Grippers bolt to the last turning piece of a palletizing robot. It hangs under a reducer and carries 100 kg.

1. Tool side: ISO 9409-1-100-6-M8, with a 125 h8 pilot, a 63 H7 recess, and the 8 H7 pin hole at angle 0.
2. Reducer side: the output's face is 23 mm above the tool face. It has a 120 mm h6 rim for centring, usable for 3 mm, six M8 threads at 41 mm radius (15 degrees either side of 0, 120 and 240), a diamond locating pin at 38 mm radius, angle 0, which stands 6 mm out and is 5.8 mm across there, and an O-ring in its face, 106 mm across.
3. A bolt head, 8.5 mm across, stands 2 mm out of the output's centre.
4. Old grease arrives at that centre and must be let out at the side, with the gripper on.
5. A 6 mm gauge key, laid radially at angle 0 against the upper face, sets the axis's zero.
6. Peak torque is 610 N m.
7. 200 a year, splashes possible.

Nearly every feature is round and must run true, so the flange is turned from a C45 slug in two chuckings, the second trued to the finished pilot. It is then drilled from both faces and blackened.

It is 136 mm across and 26 thick: the 23 mm to the output's face plus the 3 mm register. The pilot is 6 mm high and the recess 7 deep. The reducer's screws come from below, sunk 9 mm so that they lie under the tool face, with 14 mm of steel below their heads. At peak torque each must hold 610 / (6 × 0.041) = 2.5 kN by friction. At a friction of 0.12 that takes 21 kN of tension, which an M8 of class 12.9 gives.

A 24 mm well in the upper side clears the bolt head and collects grease. A drilled way leads from it to an M10 × 1 plug in the rim. The output's O-ring lies outside the screws, so anaerobic sealant must close the joint round each of them, or grease creeps out past their heads. A 6 mm slot at the rim takes the gauge key.

The part in build123d (millimetres):

```python
"""Tool flange."""

import math
from collections import namedtuple
from build123d import *

TOOL_BELOW = 176
STOCK = 3  # half the height to which a milling cut reaches above its face
LEAD_IN = 1  # chamfer at the mouth of every seat
REAMER_SHORT = 0.6  # of the floor, in a hole that a pin fills
CUTTER = 20  # end mill that faces the lands
PITCH = {3: 0.5, 4: 0.7, 5: 0.8, 6: 1, 8: 1.25, 10: 1.5, 12: 1.75, 16: 2}
CLEARANCE = {3: 3.4, 4: 4.5, 5: 5.5, 6: 6.6, 8: 9, 10: 11, 12: 13.5, 16: 17.5}
COUNTERBORE = {4: 8, 5: 9.5, 6: 11, 8: 14.5, 10: 17.5, 12: 20}
TAP_DRILL = {3: 2.5, 4: 3.3, 5: 4.2, 6: 5, 8: 6.8, 10: 8.5, 12: 10.2, 16: 14}
PLUG = 10
PORT_PITCH = 1
PORT_THREAD = 11
ENTRY_PITCH = 1.5
ZERO_KEY = 6


def polar(radius, angle, centre=(0, 0)):
    return (centre[0] + radius * math.cos(math.radians(angle)), centre[1] + radius * math.sin(math.radians(angle)))


def circle(count, diameter, start=0, centre=(0, 0)):
    return [polar(diameter / 2, start + 360 * k / count, centre) for k in range(count)]


def clusters(radius, angles, start=0):
    """Three equal groups of points, a third of a turn apart."""
    return [polar(radius, start + 120 * k + a) for k in range(3) for a in angles]


def up(z, at=(0, 0), turn=0):
    """A face that looks along +Z."""
    return Plane((*at, z), (*polar(1, turn), 0), (0, 0, 1))


def down(z, at=(0, 0), turn=0):
    """A face that looks along -Z."""
    return Plane((*at, z), (*polar(1, turn), 0), (0, 0, -1))


Land = namedtuple("Land", "plane width height")  # faced rectangle
Keyway = namedtuple("Keyway", "plane start end depth")  # for the gauge key, along the plane's X
Holes = namedtuple("Holes", "plane points d depth kind sink", defaults=("drill", None))  # kind: drill, ream, ream short, ream to floor, tap, tap through, port, entry; sink: (diameter, depth)


def tapped(plane, points, m, depth, through=False):
    return Holes(plane, points, m, depth, "tap through" if through else "tap")


def clear(plane, points, m, depth, sunk=0):
    return Holes(plane, points, CLEARANCE[m], depth, "drill", (COUNTERBORE[m], sunk) if sunk else None)


def port(plane, points, m, depth):
    """A grease way with a fine thread in its mouth."""
    return Holes(plane, points, m, depth, "port")


def drill_depth(holes):
    """Blind holes are drilled past their thread or their reamed length."""
    return holes.depth + {"tap": 3 * PITCH.get(holes.d, 0), "ream": 3, "ream short": REAMER_SHORT}.get(holes.kind, 0)


def drill_size(holes):
    return {"tap": TAP_DRILL.get(holes.d), "ream": round(holes.d) - 0.2, "port": holes.d - PORT_PITCH, "entry": holes.d - ENTRY_PITCH}.get(holes.kind.split()[0], holes.d)


def turned(profile):
    """A solid of revolution about Z through (diameter, z) corners."""
    with BuildPart() as part:
        with BuildSketch(Plane.XZ):
            Polygon(*[(d / 2, z) for d, z in profile], align=None)
        revolve(axis=Axis.Z)
    return part.part.solid()


def outline(*corners):
    """A face through (x, y) or (x, y, radius) corners."""
    if sum(a[0] * b[1] - a[1] * b[0] for a, b in zip(corners, corners[1:] + corners[:1])) < 0:
        corners = corners[::-1]
    with BuildSketch() as sketch:
        Polygon(*[c[:2] for c in corners], align=None)
        for c in corners:
            if len(c) > 2:
                fillet(sketch.vertices().sort_by_distance((*c[:2], 0))[0], c[2])
    return sketch.sketch.face()


def hull(a, ra, b, rb):
    """The face that two circles and their tangents enclose."""
    way = math.degrees(math.atan2(b[1] - a[1], b[0] - a[0]))
    lean = math.degrees(math.acos((ra - rb) / math.dist(a, b)))
    with BuildSketch() as sketch:
        with BuildLine():
            ThreePointArc(polar(ra, way + lean, a), polar(-ra, way, a), polar(ra, way - lean, a))
            Line(polar(ra, way - lean, a), polar(rb, way - lean, b))
            ThreePointArc(polar(rb, way - lean, b), polar(rb, way, b), polar(rb, way + lean, b))
            Line(polar(rb, way + lean, b), polar(ra, way + lean, a))
        make_face()
    return sketch.sketch.face()


def slab(face, z0, z1, radius=0):
    """A face drawn out between two heights, with the edges of both ends rounded."""
    solid = Solid.extrude(face.moved(Pos(0, 0, z0)), (0, 0, z1 - z0))
    rims = solid.edges().group_by(Axis.Z)
    return solid.fillet(radius, rims[0] + rims[-1]) if radius else solid


def mill(features):
    """Faces and bores the piece that is being built."""
    cuts = []
    for f in features:
        if isinstance(f, Land):
            w, h, r = f.width / 2, f.height / 2, CUTTER / 2
            cuts.append(f.plane * slab(outline((-w, -h, r), (w, -h, r), (w, h, r), (-w, h, r)), 0, 2 * STOCK))
            continue
        if isinstance(f, Keyway):
            cuts.append(f.plane * slab(hull((f.start, 0), ZERO_KEY / 2, (f.end, 0), ZERO_KEY / 2), -f.depth, 2 * STOCK))
            continue
        profile, top = [(0, 2 * STOCK), (f.face, 2 * STOCK), (f.face, 0)], 0
        if f.spigot:
            d, length = f.spigot
            profile[2:] = [(f.face, -length), (d, -length), (d, -LEAD_IN), (d - 2 * LEAD_IN, 0)]
        for d, depth in f.steps:
            profile += [(d + 2 * LEAD_IN, top), (d, top - LEAD_IN), (d, -depth)]
            top = -depth
        cuts.append(f.plane * turned(profile + [(0, top)]))
    add(cuts, mode=Mode.SUBTRACT)


def drill(patterns):
    """Drills, reams and taps the piece that is being built."""
    cuts = []
    for h in patterns:
        core, deep, full = drill_size(h), drill_depth(h), PORT_THREAD if h.kind == "port" else h.depth
        mouth = [(h.sink[0], 1), (h.sink[0], -h.sink[1]), (h.d, -h.sink[1])] if h.sink else [(h.d, 1)]
        rest = [(core, -full), (core, -deep)] if deep > full else []
        tool = turned([(0, 1), *mouth, (h.d, -full), *rest, (0, -deep - 0.3 * core)])
        cuts += [tool.moved(h.plane.location * Pos(*p)) for p in h.points]
    add(cuts, mode=Mode.SUBTRACT)


Reducer = namedtuple("Reducer", "od flange pcd count m body pilot out back gap rim carrier race crank sun hub screws dowel ratio rated kg")
REDUCER_4 = Reducer(145, 18, 133, 12, 5, 122, 116, 48, 22, 19, 120, 90, 106, 23, 12, 28,
                    [(clusters(41, (-15, 15)), 8)], (polar(38, 0), 6), 81, 245, 5.5)
REGISTER = 3  # depth to which a carrier's rim sits in the piece that it drives


def carrier_holes(r, plane, depth):
    """Clearance holes and the dowel's hole in the piece that a carrier drives; the plane looks at the carrier."""
    flip = lambda points: [(x, -y) for x, y in points]
    return [clear(plane, flip(points), m, depth) for points, m in r.screws] + [Holes(plane, flip([r.dowel[0]]), r.dowel[1], r.dowel[1] + 1, "ream")]


WRIST_SEAT = -105


def solid_of(profile):
    return turned([(0, profile[0][1]), *profile, (0, profile[-1][1])])


TOOL_D, TOOL_PCD, TOOL_PILOT, TOOL_RECESS, TOOL_SUNK = 136, 100, (125, 6), (63, 7), 9  # the pilot is h8 and the recess H7: diameter, length
TOOL_THICKNESS = TOOL_BELOW + WRIST_SEAT - REDUCER_4.out + REGISTER
TOOL_PROFILE = [(TOOL_PILOT[0] - 2, 0), (TOOL_PILOT[0], 1), TOOL_PILOT, (TOOL_D - 2, TOOL_PILOT[1]), (TOOL_D, TOOL_PILOT[1] + 1), (TOOL_D, TOOL_THICKNESS - 1), (TOOL_D - 2, TOOL_THICKNESS)]
TOOL_BORES = [[(TOOL_RECESS[0] + 2, 0), (TOOL_RECESS[0], 1), TOOL_RECESS], [(REDUCER_4.rim + 2, TOOL_THICKNESS), (REDUCER_4.rim, TOOL_THICKNESS - 1), (REDUCER_4.rim, TOOL_THICKNESS - REGISTER)]]
TOOL_SUMP, TOOL_DRAIN_Z, TOOL_DRAIN_ANGLE = (24, 11), 16, 60  # under the input gear: diameter, floor; the old grease leaves it by a plug in the rim
TOOL_DRAIN = port(Plane((*polar(TOOL_D / 2, TOOL_DRAIN_ANGLE), TOOL_DRAIN_Z), (0, 0, 1), (*polar(1, TOOL_DRAIN_ANGLE), 0)), [(0, 0)], PLUG, (TOOL_D - TOOL_SUMP[0]) / 2 + 2)
TOOL_KEYWAY = Keyway(up(TOOL_THICKNESS), TOOL_D / 2 - 4, TOOL_D / 2 + 4, 6)
TOOL_HOLES = [clear(down(0), REDUCER_4.screws[0][0], 8, TOOL_THICKNESS, TOOL_SUNK), tapped(down(0), circle(6, TOOL_PCD, 30), 8, 14), Holes(down(0), [(TOOL_PCD / 2, 0)], 8, 9, "ream"),
              carrier_holes(REDUCER_4, up(TOOL_THICKNESS - REGISTER), 0)[-1], TOOL_DRAIN]

with BuildPart() as flange:
    add(solid_of(TOOL_PROFILE))
    add([solid_of(bore) for bore in (*TOOL_BORES, [TOOL_SUMP, (TOOL_SUMP[0], TOOL_THICKNESS)])], mode=Mode.SUBTRACT)
    mill([TOOL_KEYWAY])
    drill(TOOL_HOLES)

result = flange.part
```
